Behind the lift tower of a robot's forearm, a housing covers the lift's motor and carries the connection panel, where a cable conduit pulls with perhaps 100 N. From the tower frame's back face and the deck's top: the frame offers two M3 screws at height 168 mm, 25 to each side of the middle; the deck has two M4 threads 158 mm back, 54 to each side. The motor reaches up to height 151. Removable side panels close both flanks at a width of 139 mm. The panel needs a 36 mm conduit gland, three 12 mm air fittings and a 26-pin D-sub, all facing up and back, plus a 16 mm push button and a lamp on top. An M4 stud under the roof takes the housing's earth wire. Cables leave at the rear for the elbow and wrist motors, through an opening that another cover hides. Protection is IP40; 200 are built a year.

The conduit pulls on this part, so I make it of 1.52 mm steel and not aluminium, and tie it to solid metal at both ends: a tab 66 mm wide on the frame and two feet on the deck.

One laser-cut blank becomes roof, slope and rear wall. Two 45° bends make a slope 96 mm long, which faces up and back as the fittings need and has room for gland, air fittings and D-sub side by side. The roof is 178 mm above the deck, and its underside clears the motor by 25.

Flanges 18 mm deep run down both sides of roof and rear wall. They stiffen the sheet and hold clinched M3 nuts for the side panels, since sheet this thin takes too few threads.

Bend reliefs that show are slits only 0.6 mm wide, and the flanges end 0.5 mm from frame and deck, so a 1 mm wire cannot enter. An arch 96 mm wide and 90 high in the rear wall passes the cables of the elbow and wrist motors.

CAD program (CadQuery, mm):

```python
"""Hood. The origin is on the elbow's axis, at the forearm's underside, and +X points back:
the tower frame's back face is at x = -442 and the deck's top at z = 134.05."""

import cadquery as cq
from math import radians, sqrt, tan


def both_sides(*points):
    return [(x, side * y) for x, y in points for side in (1, -1)]


M3_CLEAR, M4_CLEAR = 3.4, 4.5
SHEET, BEND_R = 1.52, 1.52
WINDOW_R = 12
FITTING_THREAD = (36, 1.5, 16)
FORE_H = 115
FORE_HALF = 71
DECK_T = 19.05
DECK_HALF = FORE_HALF - SHEET
DECK_TOP = FORE_H + DECK_T
TOWER_BACK = -442
SEAM = 0.5
HOOD_H, HOOD_BACK, HOOD_SLOPE, HOOD_FLANGE, HOOD_ARCH, HOOD_RELIEF = 312, -295, 68, 18, (96, 224), 6
HOOD_EDGE, HOOD_CORNER = 9.5, 4
HOOD_SLIT, HOOD_TAB_HALF = 0.6, 33  # the bend reliefs that lie outside are slits, which keep a 1 mm wire out (IP40)
HOOD_TAB_Y, HOOD_FOOT_HALF, HOOD_FEET = (25, -25), 60, both_sides((-284, 54))  # a tab on the post and two feet on the deck carry the conduit
HOOD_SCREWS = [(-422, HOOD_H - HOOD_EDGE), (-375, HOOD_H - HOOD_EDGE), (HOOD_BACK - HOOD_EDGE, 228)]
HOOD_AIR, HOOD_DSUB, AIR_THREAD = [(s, -52) for s in (-22, 0, 22)], (0, 50), 12  # down the slope, across
DSUB_CUT = (29, 11.6)
DSUB_HOLES = 33.3
BUTTON_AT, LAMP_AT, BUTTON_THREAD = (-376, -52), (-400, 52), 16
HOOD_EARTH, EARTH_STUD = (-428, -30), (4, 8)  # a flush stud under the paint
SLOPE = cq.Plane(origin=(HOOD_BACK - HOOD_SLOPE / 2, 0, HOOD_H - HOOD_SLOPE / 2), xDir=(1, 0, -1), normal=(1, 0, 1))


def slab(x0, x1, width, z0, z1, y=0):
    return cq.Workplane(origin=((x0 + x1) / 2, y, z0)).box(x1 - x0, width, z1 - z0, centered=(True, True, False))


def dsub_cutout():
    """The window runs out into the two jack posts' holes."""
    window = cq.Workplane(SLOPE).pushPoints([HOOD_DSUB]).rect(*DSUB_CUT).extrude(-SHEET).edges("|(1,0,1)").fillet(2)
    posts = cq.Workplane(SLOPE).pushPoints([HOOD_DSUB]).slot2D(DSUB_HOLES + M3_CLEAR, M3_CLEAR).extrude(-SHEET)
    return window.union(posts)


def upright_window(size, z, x0, x1):
    """A round-cornered window that runs along X."""
    return cq.Workplane("YZ", origin=(x0, 0, z)).rect(*size).extrude(x1 - x0).edges("|X").fillet(WINDOW_R)


CLINCH_HOLE = 4.2
HOOD_FRONT, HOOD_LOW, HOOD_FLAT = TOWER_BACK + SEAM, DECK_TOP + SEAM, DECK_HALF - BEND_R - SHEET
HOOD_EAR, HOOD_HEEL = HOOD_FLAT - HOOD_TAB_HALF - HOOD_SLIT, HOOD_FLAT - HOOD_FOOT_HALF - SHEET  # widths that stay flat beside the tab and each foot, and close the corners
HOOD_TAB_HOLES = [(y, HOOD_H - HOOD_EDGE) for y in HOOD_TAB_Y]


def hood_flanges(plane, length):
    """Turns both edges of a flat down over this length; the plane's Y points out of the sheet."""
    outer = BEND_R + SHEET
    mid = sqrt(0.5)
    flange = (
        cq.Workplane(plane)
        .moveTo(HOOD_FLAT, 0)
        .threePointArc((HOOD_FLAT + outer * mid, -outer + outer * mid), (DECK_HALF, -outer))
        .lineTo(DECK_HALF, -HOOD_FLANGE)
        .lineTo(DECK_HALF - SHEET, -HOOD_FLANGE)
        .lineTo(DECK_HALF - SHEET, -outer)
        .threePointArc((HOOD_FLAT + BEND_R * mid, -outer + BEND_R * mid), (HOOD_FLAT, -SHEET))
        .close()
        .extrude(length)
    )
    return flange.union(flange.mirror("XZ"))


def bends(*corners):
    """Picks the edges across the sheet that pass through these (x, z) corners."""
    return lambda e: any(abs(e.Center().x - x) < 0.1 and abs(e.Center().z - z) < 0.1 for x, z in corners)


crown, eave, mitre = HOOD_BACK - HOOD_SLOPE, HOOD_H - HOOD_SLOPE, SHEET * tan(radians(22.5))
tab, toe, sole, round_r = HOOD_H - HOOD_FLANGE, HOOD_BACK + HOOD_FLANGE, DECK_TOP + SHEET, BEND_R + SHEET

outside = [(TOWER_BACK, HOOD_H), (crown, HOOD_H), (HOOD_BACK, eave), (HOOD_BACK, sole)]
inside = [(TOWER_BACK + SHEET, HOOD_H - SHEET), (crown - mitre, HOOD_H - SHEET), (HOOD_BACK - SHEET, eave - mitre), (HOOD_BACK - SHEET, DECK_TOP)]
hood = (
    cq.Workplane("XZ")
    .polyline([(TOWER_BACK, tab), *outside, (toe, sole), (toe, DECK_TOP), *reversed(inside), (TOWER_BACK + SHEET, tab)])
    .close()
    .extrude(DECK_HALF, both=True)
)
hood = hood.edges("|Y").filter(bends(*outside[:3], inside[3])).fillet(round_r)
hood = hood.edges("|Y").filter(bends(*inside[:3], outside[3])).fillet(BEND_R)

for side in (1, -1):
    hood = (
        hood
        .cut(slab(TOWER_BACK, crown - HOOD_RELIEF + HOOD_SLIT, 2 * round_r, tab, HOOD_H, side * DECK_HALF))
        .cut(slab(HOOD_BACK - SHEET, HOOD_BACK, 2 * round_r, DECK_TOP, eave - HOOD_RELIEF + HOOD_SLIT, side * DECK_HALF))
        .cut(slab(crown - HOOD_RELIEF, crown - HOOD_RELIEF + HOOD_SLIT, 2, HOOD_H - SHEET, HOOD_H, side * HOOD_FLAT))
        .cut(slab(HOOD_BACK - SHEET, HOOD_BACK, 2, eave - HOOD_RELIEF, eave - HOOD_RELIEF + HOOD_SLIT, side * HOOD_FLAT))
        .cut(slab(TOWER_BACK, TOWER_BACK + HOOD_CORNER, 2 * (DECK_HALF - HOOD_TAB_HALF), tab, HOOD_H, side * DECK_HALF))
        .cut(slab(HOOD_BACK - SHEET, toe, 2 * (DECK_HALF - HOOD_FOOT_HALF), DECK_TOP, DECK_TOP + HOOD_CORNER, side * DECK_HALF))
        .union(slab(HOOD_FRONT, TOWER_BACK + HOOD_CORNER, HOOD_EAR, HOOD_H - SHEET, HOOD_H, side * (HOOD_FLAT - HOOD_EAR / 2)))
        .union(slab(HOOD_BACK - SHEET, HOOD_BACK, HOOD_HEEL, HOOD_LOW, DECK_TOP + HOOD_CORNER, side * (HOOD_FLAT - HOOD_HEEL / 2)))
    )

hood = (
    hood
    .union(hood_flanges(cq.Plane(origin=(HOOD_FRONT, 0, HOOD_H), xDir=(0, 1, 0), normal=(1, 0, 0)), crown - HOOD_RELIEF - HOOD_FRONT))
    .union(hood_flanges(cq.Plane(origin=(HOOD_BACK, 0, HOOD_LOW), xDir=(0, -1, 0), normal=(0, 0, 1)), eave - HOOD_RELIEF - HOOD_LOW))
    .cut(upright_window((HOOD_ARCH[0], 2 * (HOOD_ARCH[1] - DECK_TOP)), DECK_TOP, HOOD_BACK - 2 * SHEET, toe))
)

flanks = cq.Workplane("XZ").pushPoints(HOOD_SCREWS).circle(CLINCH_HOLE / 2).extrude(FORE_HALF, both=True)
post = cq.Workplane("YZ", origin=(TOWER_BACK, 0, 0)).pushPoints(HOOD_TAB_HOLES).circle(CLINCH_HOLE / 2).extrude(SHEET)
feet = cq.Workplane(origin=(0, 0, DECK_TOP)).pushPoints(HOOD_FEET).circle((M4_CLEAR + 0.5) / 2).extrude(SHEET)
buttons = cq.Workplane(origin=(0, 0, HOOD_H)).pushPoints([BUTTON_AT, LAMP_AT]).circle((BUTTON_THREAD + 0.4) / 2).extrude(-SHEET)
earth = cq.Workplane(origin=(0, 0, HOOD_H)).pushPoints([HOOD_EARTH]).circle(EARTH_STUD[0] / 2).extrude(-SHEET)
fitting = cq.Workplane(SLOPE).circle(FITTING_THREAD[0] / 2 + 0.2).extrude(-SHEET)
air = cq.Workplane(SLOPE).pushPoints(HOOD_AIR).circle(AIR_THREAD / 2 + 0.2).extrude(-SHEET)
hood = hood.cut(flanks).cut(post).cut(feet).cut(buttons).cut(earth).cut(fitting).cut(air).cut(dsub_cutout())

result = hood
```
